Design the former on which one transformer coil is wound, and which then insulates it from the core. Datum: centre of the coil.

It slides over a core limb of 40 × 60 mm, in a window 120 mm high between earthed yokes. The next coil's centre is 80 mm away, along the 40 mm side. Laminate wedges 1 mm thick and 30 mm wide are driven in from both ends against the 60 mm stack's outer faces, to stop rattle.

The winding is 108 mm long and 13 mm thick on every side, in round wire of 1.5 and 1.9 mm. Keep it at least 5.5 mm from either yoke. Leads of 3.2 mm diameter leave at the front, up to two side by side, at top and foot.

The copper may reach 155 °C, and the varnish oven is similar. 3,000 a year, on a winding machine.

Hot copper and the oven rule out common plastics, so I take PPS with 40% glass. Three thousand a year carry an injection mould.

The tube is 46 × 66 mm outside, with 3 mm corners so that wire bends without kinking. The bore is 40.8 × 60.8 mm at its waist and opens by 1° towards both ends. Two slides can then withdraw, and the wedges enter easily and jam. The wall thins from 2.6 mm at the waist to about 1.6 mm at mid-side of the mouths.

Cheeks of 78 × 100 mm cover the 72 × 92 mm coil and leave 2 mm to the neighbour. Short collars beyond them bring the height to 119 mm. The winding then ends 5.5 mm from the yoke on which the bobbin sits.

Each cheek has two 12 mm notches at the front and two at the back, so the bobbin fits either way round.

The model, in FreeCAD:

```python
"""Bobbin."""

import math

import FreeCAD as App
import Part
from FreeCAD import Vector

LIMB = 40
STACK = 60
WINDING_H = 108
BOBBIN_H, BORE_PLAY, BORE_DRAFT, DRAFT, ROOT_R = 119, 0.8, 1, 0.6, 0.5
TUBE_X, TUBE_Y, TUBE_R = 46, 66, 3
CHEEK_X, CHEEK_Y, CHEEK_T = 78, 100, 2.5
NOTCH_X, NOTCH_W = 14, 12
CHEEK_Z = WINDING_H / 2 + ROOT_R + CHEEK_T  # outer face, from the middle of the coil


def prism(points, direction):
    """Closed polygon, extruded."""
    return Part.Face(Part.makePolygon(points + points[:1])).extrude(direction)


def drafted(x, y, height):
    """Rounded rectangle with draft both ways from the mould's parting at y = 0."""
    end = x / 2 - y / 2 * math.tan(math.radians(DRAFT))
    block = prism([Vector(-x / 2, 0, 0), Vector(-end, -y / 2, 0), Vector(end, -y / 2, 0),
                   Vector(x / 2, 0, 0), Vector(end, y / 2, 0), Vector(-end, y / 2, 0)],
                  Vector(0, 0, height))
    corners = [e for e in block.Edges
               if e.BoundBox.ZLength > height / 2 and abs(e.CenterOfMass.y) > y / 4]
    return block.makeFillet(TUBE_R, corners)


def rounded_rectangle(x, y, r, z):
    """Wire centred on the z axis."""
    a, b = x / 2, y / 2
    up = Vector(0, 0, 1)
    return Part.Wire([
        Part.makeLine(Vector(a, r - b, z), Vector(a, b - r, z)),
        Part.makeCircle(r, Vector(a - r, b - r, z), up, 0, 90),
        Part.makeLine(Vector(a - r, b, z), Vector(r - a, b, z)),
        Part.makeCircle(r, Vector(r - a, b - r, z), up, 90, 180),
        Part.makeLine(Vector(-a, b - r, z), Vector(-a, r - b, z)),
        Part.makeCircle(r, Vector(r - a, r - b, z), up, 180, 270),
        Part.makeLine(Vector(r - a, -b, z), Vector(a - r, -b, z)),
        Part.makeCircle(r, Vector(a - r, r - b, z), up, 270, 360),
    ])


def bobbin_bore():
    """One half, from its waist."""
    x, y = LIMB + BORE_PLAY, STACK + BORE_PLAY
    grow = BOBBIN_H / 2 * math.tan(math.radians(BORE_DRAFT))
    waist = rounded_rectangle(x, y, BORE_PLAY, 0)
    mouth = rounded_rectangle(x + 2 * grow, y + 2 * grow, BORE_PLAY + grow, BOBBIN_H / 2)
    return Part.makeLoft([waist, mouth], True, True)


top, root = BOBBIN_H / 2, CHEEK_Z - CHEEK_T
rim = root + CHEEK_Y / 2 * math.tan(math.radians(DRAFT))

# cheek
profile = [(0, root), (CHEEK_Y / 2, rim), (CHEEK_Y / 2, CHEEK_Z), (-CHEEK_Y / 2, CHEEK_Z),
           (-CHEEK_Y / 2, rim)]
cheek = prism([Vector(-CHEEK_X / 2, y, z) for y, z in profile], Vector(CHEEK_X, 0, 0))
cheek = cheek.common(drafted(CHEEK_X, CHEEK_Y, top))

part = cheek.fuse(drafted(TUBE_X, TUBE_Y, top)).removeSplitter()

# root of the cheek, all round the tube
root_edges = [e for e in part.Edges
              if root < e.CenterOfMass.z < rim
              and abs(e.CenterOfMass.x) < TUBE_X / 2 + ROOT_R
              and abs(e.CenterOfMass.y) < TUBE_Y / 2 + ROOT_R]
part = part.makeFillet(ROOT_R, root_edges)

# notches for the leads
notch_end = NOTCH_W / 2 - (CHEEK_Y - TUBE_Y) / 2 * math.tan(math.radians(DRAFT))
notches = []
for side in (-1, 1):
    for x in (-NOTCH_X, NOTCH_X):
        notches.append(prism([Vector(x - NOTCH_W / 2, side * CHEEK_Y / 2, 0),
                              Vector(x + NOTCH_W / 2, side * CHEEK_Y / 2, 0),
                              Vector(x + notch_end, side * TUBE_Y / 2, 0),
                              Vector(x - notch_end, side * TUBE_Y / 2, 0)],
                             Vector(0, 0, top)))
part = part.cut(notches).removeSplitter()

part = part.cut(bobbin_bore())
part = part.fuse(part.mirror(Vector(0, 0, 0), Vector(0, 0, 1))).removeSplitter()

result = part
Part.show(result)
```
